Each end of our air-driven bellows pump needs a closed cylinder that holds 0.3 MPa of air, with a factor of three against yielding. Acid fume surrounds it, and weight counts.

Distances are from the open face.

- Casing ring: 200 mm outside, with a 179.7 mm spigot 4 mm long inside a 180 × 3 mm O-ring.
- Moving plate: 176 mm across. Its 140 mm hub must stop at 44 mm, and air must still get behind it.
- Four 12 mm tie rods on a 220 mm circle, at 45°; their 24 mm washers seat at 53 mm.
- Outer face at 60 mm. From the axis: two M8 foot screws (40 mm either side, 73 mm below, 9 mm deep), two G3/8 leak nipples with 15 × 2 mm O-rings (11 mm either side, 80 mm below) and an M12 × 1 switch (47 mm above), whose thread is made airtight with a removable sealant.
- One R3/8 air fitting.

Plan for 400 a year.

I choose aluminium 6061-T6 because the cylinder is large and must be light. It is milled and turned from billet, then given a baked fluororesin coat against the fume. The coat must be a grade that bakes at 200 °C or less: PTFE, FEP and PFA coats bake at about 340 to 400 °C, which would undo the T6 temper.

The barrel is 180 mm inside with 10 mm walls. The O-ring rebate thins them to 6 mm, where 0.3 MPa × 94 / 6 gives 4.7 MPa. Three times that is still far below yield.

A 202 mm square plate puts metal round the tie rods, which pass outside the barrel. Wells 7 mm deep seat the washers and leave 8 mm beneath them.

The end wall is 16 mm thick and serves as the backstop. The foot screws' holes stop nearly 2 mm short of the chamber, so they can't leak air. A dish 50 mm across and 1.5 mm deep lets air spread behind the stopped plate. It leaves 14.5 mm of wall, and the air stresses this flat wall more than the barrel. Taken as 14.5 mm thick all over and freely supported at its rim, it sees 1.25 × 0.3 MPa × (90 / 14.5)², or 14 MPa. The air port's hole about doubles that to 29 MPa at its edge. Three times that is 87 MPa, against a yield of about 275 MPa in T6.

The air port is central and tapped parallel, G3/8, so the taper fitting needs tape and a leak test.

The part in OpenSCAD (millimetres):

```openscad
// End cylinder. z runs outward from the pump's middle, so the open face is at z = 75 and the outer face at z = 135; y is up.

$fn = 192;
eps = 0.01;

G38 = [16.66, 1.337];
M8 = [8, 1.25];
SENSOR_THREAD = [12, 1];
EDGE = 0.5;
POINT = 140;
BARREL_D = 200;
DIAGONAL = 45;
RING_END = 75;
PLATE_IN = 120;
PLATE_OUT = 135;
PLATE_W = 202;
PLATE_R = 8;
PLATE_EDGE = 0.8;
CHAMBER_D = 180;
CHAMBER_END = 119;
DISH_D = 50;
DISH_L = 1.5;  // the dish lets air behind the plate at its backstop
REBATE_D = 188;
REBATE_L = 2.5;
TIE_CIRCLE = 220;
TIE_HOLE = 12.5;
WELL_D = 24.5;
WELL_L = 7;
WELL_Z = PLATE_OUT - WELL_L;
FOOT_SCREWS = [for (side = [-1, 1]) [side * 40, -73]];
LEAK_X = 11;
LEAK_Y = -80;
LEAK_PORTS = [for (side = [-1, 1]) [side * LEAK_X, LEAK_Y]];
FOOT_TAPPED = 11;
FOOT_DRILLED = 13;
NIPPLE_SEAL_D = 18;
SENSOR_Y = 47;
GROOVE_W = 2.65;

function on_circle(d, count, start) =
    [for (k = [0 : count - 1]) d / 2 * [cos(start + 360 * k / count), sin(start + 360 * k / count)]];

TIES = on_circle(TIE_CIRCLE, 4, DIAGONAL);
SENSORS = [[0, SENSOR_Y]];

module disc(d, z0, z1) {
    translate([0, 0, z0]) cylinder(d = d, h = z1 - z0);
}

module cone(d0, d1, z0, z1) {
    translate([0, 0, z0]) cylinder(d1 = d0, d2 = d1, h = z1 - z0);
}

function point(d) = d / 2 / tan(POINT / 2);

// A blind hole down from top, with the drill's point.
module drilled(d, top, depth) {
    rotate_extrude()
        polygon([
            [0, top - depth - point(d)],
            [d / 2, top - depth],
            [d / 2, top + eps],
            [0, top + eps]
        ]);
}

// The tap drill of a metric thread.
function core(thread) = round((thread[0] - thread[1]) * 10) / 10;

module at(places) {
    for (p = places) translate(p) children();
}

module through(d) {
    disc(d, RING_END - eps, PLATE_OUT + eps);
}

module plate() {
    c = PLATE_W / 2 - PLATE_R;
    hull()
        for (x = [-c, c], y = [-c, c])
            translate([x, y, 0]) {
                disc(2 * (PLATE_R - PLATE_EDGE), PLATE_IN, PLATE_OUT);
                disc(2 * PLATE_R, PLATE_IN + PLATE_EDGE, PLATE_OUT - PLATE_EDGE);
            }
}

module barrel() {
    hull() {
        disc(BARREL_D - 2 * EDGE, RING_END, PLATE_IN);
        disc(BARREL_D, RING_END + EDGE, PLATE_IN + eps);
    }
}

module leak_port() {
    through(G38[0]);
    disc(NIPPLE_SEAL_D, PLATE_OUT - GROOVE_W, PLATE_OUT + eps);
    cone(NIPPLE_SEAL_D, NIPPLE_SEAL_D + 2 * (EDGE + eps), PLATE_OUT - EDGE, PLATE_OUT + eps);
}

difference() {
    union() {
        plate();
        barrel();
    }
    disc(CHAMBER_D, RING_END - eps, CHAMBER_END);
    disc(DISH_D, CHAMBER_END - eps, CHAMBER_END + DISH_L);
    disc(REBATE_D, RING_END - eps, RING_END + REBATE_L);
    at(TIES) {
        through(TIE_HOLE);
        disc(WELL_D, WELL_Z, PLATE_OUT + eps);
    }
    through(G38[0]);
    at(LEAK_PORTS) leak_port();
    at(SENSORS) through(SENSOR_THREAD[0]);
    at(FOOT_SCREWS) {
        drilled(core(M8), PLATE_OUT, FOOT_DRILLED);
        disc(M8[0], PLATE_OUT - FOOT_TAPPED, PLATE_OUT + eps);
    }
}
```
